Each of a robot forearm's two beams ends in a piece that carries the wrist's pivot; one design serves both, 40 a year. Measure from the wrist's axis, forward positive. The beam is a tube, 50 × 20 mm outside and 46 × 16 mm inside, that ends at −22 mm and has 5.5 mm holes in its underside at −40 and −58 mm. The 10 mm wrist pin turns in flanged bushes of 12 mm outside. On one side an angle sensor sits over the pin's end, centred by a 12 mm boss, with screw holes 14 mm above and below the axis. The wrist's arms, 28 mm high, turn 1.2 mm from the inner face and must be stopped 80° up and down, against 12 N m shared by both pieces. A crossbar of the wrist sweeps past at 62 mm.

Pivot, stops and sensor must agree with each other, so they sit in one solid block, milled from 6061-T6 plate on both sides. It continues the beam's 50 × 20 mm section and ends in a 25 mm radius round the axis, far inside the crossbar.

One 12 mm bore runs right through. It takes a bush from either face, or the sensor's boss in place of the outer one, so both sides use the same piece. Two M3 threads, 8 mm deep, hold the sensor.

The stops are 5 mm dowels, 20 mm from the axis. An arm's edge plus the dowel's radius is 16.5 mm, which puts them 135.6° from straight ahead. They meet the arm 11.3 mm from the axis: 12 N m / 11.3 mm is 1,060 N, or 530 N for each piece.

A 44 mm tongue, 15.6 × 45.6 mm, slides into the tube and is tapped M5 from below. Round reliefs at its root clear the cutter, so the shoulder seats flat.

The model, in FreeCAD:

```python
"""Nose. The wrist's pin turns in its bushes. One of the two noses carries the angle sensor, on its face at z = -10. x is forward, and y is up."""

import FreeCAD as App
import Part
from FreeCAD import Vector
from math import asin, cos, degrees, radians, sin

PITCH_RANGE = 80
SLACK = 0.4
LEAD_IN = 0.5
PITCH = {2.5: 0.45, 3: 0.5, 4: 0.7, 5: 0.8, 6: 1.0}
PEG_FIT = 0.02
BUSH_OD = 12
HALL_SCREW = 14
HALL_TAP = 8
BEAM_H, BEAM_W = 50, 20
BEAM_WALL = 2
NOSE_SEAM = 22
STOP_PIN, STOP_PIN_R = (5, 24), 20  # ISO 2338 dowels in the noses, which the yoke's arms meet
TENON_L, TENON_RELIEF, TENON_SCREWS, TENON_TAP = 44, 4.5, (18, 36), 11.5
TENON_H, TENON_W = BEAM_H - 2 * BEAM_WALL - SLACK, BEAM_W - 2 * BEAM_WALL - SLACK
TENON_LOW = BEAM_WALL - BEAM_H / 2  # its screws draw a tenon onto the lower wall
YOKE_H = 28

UP = Vector(0, 0, 1)
DOWN = Vector(0, 0, -1)


def polar(radius, angle):
    return radius * cos(radians(angle)), radius * sin(radians(angle))


def tapped(m, depth, at, into):
    """A blind thread at its major diameter, and the core hole two pitches deeper."""
    thread = Part.makeCylinder(m / 2, depth, at, into)
    core = Part.makeCylinder((m - PITCH[m]) / 2, depth + 2 * PITCH[m], at, into)
    return thread.fuse(core)


def bored(d, depth, at, into, mouth=None):
    """A hole with a 90 degree mouth: a lead-in, or a countersink."""
    mouth = mouth or d + 2 * LEAD_IN
    cone = (mouth - d) / 2
    return Part.makeCylinder(d / 2, depth, at, into).fuse(Part.makeCone(mouth / 2, d / 2, cone, at, into))


def tenon(seam, way):
    """The tongue that goes into a beam, with a relief at each shoulder for the cutter."""
    z = -TENON_W / 2
    low, high = TENON_LOW, TENON_LOW + TENON_H
    end = seam + way * TENON_L
    middle = seam + way * TENON_RELIEF
    inner = seam + way * 2 * TENON_RELIEF

    shoulder = Part.makeLine(Vector(seam, low, z), Vector(seam, high, z))
    upper_relief = Part.Arc(
        Vector(seam, high, z), Vector(middle, high - TENON_RELIEF, z), Vector(inner, high, z)
    ).toShape()
    tip = Part.makePolygon([
        Vector(inner, high, z),
        Vector(end - way, high, z),
        Vector(end, high - 1, z),
        Vector(end, low + 1, z),
        Vector(end - way, low, z),
        Vector(inner, low, z),
    ])
    lower_relief = Part.Arc(
        Vector(inner, low, z), Vector(middle, low + TENON_RELIEF, z), Vector(seam, low, z)
    ).toShape()
    outline = Part.Wire([shoulder, upper_relief] + tip.Edges + [lower_relief])
    tongue = Part.Face(outline).extrude(Vector(0, 0, TENON_W))
    for x in TENON_SCREWS:
        tongue = tongue.cut(tapped(5, TENON_TAP, Vector(seam + way * x, TENON_LOW, 0), Vector(0, 1, 0)))
    return tongue


STOP_PIN_ANGLE = PITCH_RANGE + degrees(asin((YOKE_H + STOP_PIN[0]) / 2 / STOP_PIN_R))
STOP_PIN_HOLES = [polar(STOP_PIN_R, s * STOP_PIN_ANGLE) for s in (-1, 1)]
HALL_HOLES = [(0, s * HALL_SCREW) for s in (-1, 1)]

bottom, top = -BEAM_W / 2, BEAM_W / 2
back = Part.makePolygon([
    Vector(0, BEAM_H / 2, bottom),
    Vector(-NOSE_SEAM, BEAM_H / 2, bottom),
    Vector(-NOSE_SEAM, -BEAM_H / 2, bottom),
    Vector(0, -BEAM_H / 2, bottom),
])
front = Part.Arc(
    Vector(0, -BEAM_H / 2, bottom), Vector(BEAM_H / 2, 0, bottom), Vector(0, BEAM_H / 2, bottom)
).toShape()
nose = Part.Face(Part.Wire(back.Edges + [front])).extrude(Vector(0, 0, BEAM_W))

# The bushes' bore, with a lead-in at both ends
nose = nose.cut(bored(BUSH_OD, BEAM_W, Vector(0, 0, top), DOWN))
nose = nose.cut(Part.makeCone(BUSH_OD / 2 + LEAD_IN, BUSH_OD / 2, LEAD_IN, Vector(0, 0, bottom), UP))

for x, y in HALL_HOLES:
    nose = nose.cut(tapped(3, HALL_TAP, Vector(x, y, bottom), UP))
for x, y in STOP_PIN_HOLES:
    nose = nose.cut(bored(STOP_PIN[0] - PEG_FIT, BEAM_W, Vector(x, y, top), DOWN, STOP_PIN[0] + LEAD_IN))
nose = nose.fuse(tenon(-NOSE_SEAM, -1)).removeSplitter()

result = nose
Part.show(result)
```
